Forty rollers lie loose in half-round grooves of 9.004 mm, on a 240 mm circle inside a reducer's iron housing, and two lobed discs, 19.5 mm wide each, press them outward in turn with up to 5 kN. Measured from one end of the groove, a bearing ring closes it at 0 and another at 42 mm; lips on these rings, 230.6 mm across, keep the rollers from dropping inward. They roll in oil at up to 80 °C, must share the load evenly, and are used at 120,000 a year.

Even load sharing means equal diameters, and the line contact under 5 kN means hard steel. 100Cr6, hardened through, does both. At 120,000 a year the blanks are cropped from wire and squared in a die, with little waste, then ground centreless.

The pin is a plain cylinder, nominally 9 mm across. Pins are sorted in grades 2 microns apart, and one grade goes into a housing, so no pin stands proud of the others.

It is 41.8 mm long, which leaves 0.2 mm of float between the rings, so it can roll without being pinched at its ends. Chamfers of 0.4 mm help it into the groove and keep sharp corners off the iron.

The part in FreeCAD (millimetres):

```python
"""Ring pin, along Z. The origin is at its middle, 21 mm from either end of the groove."""

import FreeCAD as App
import Part
from FreeCAD import Vector

PIN_D = 9
PIN_ROOM, PIN_FLOAT, PIN_CHAMFER = 42, 0.2, 0.4  # between the outer rings
PIN_L = PIN_ROOM - PIN_FLOAT

pin = Part.makeCylinder(PIN_D / 2, PIN_L, Vector(0, 0, -PIN_L / 2))
pin = pin.makeChamfer(PIN_CHAMFER, [e for e in pin.Edges if isinstance(e.Curve, Part.Circle)])

result = pin
Part.show(result)
```
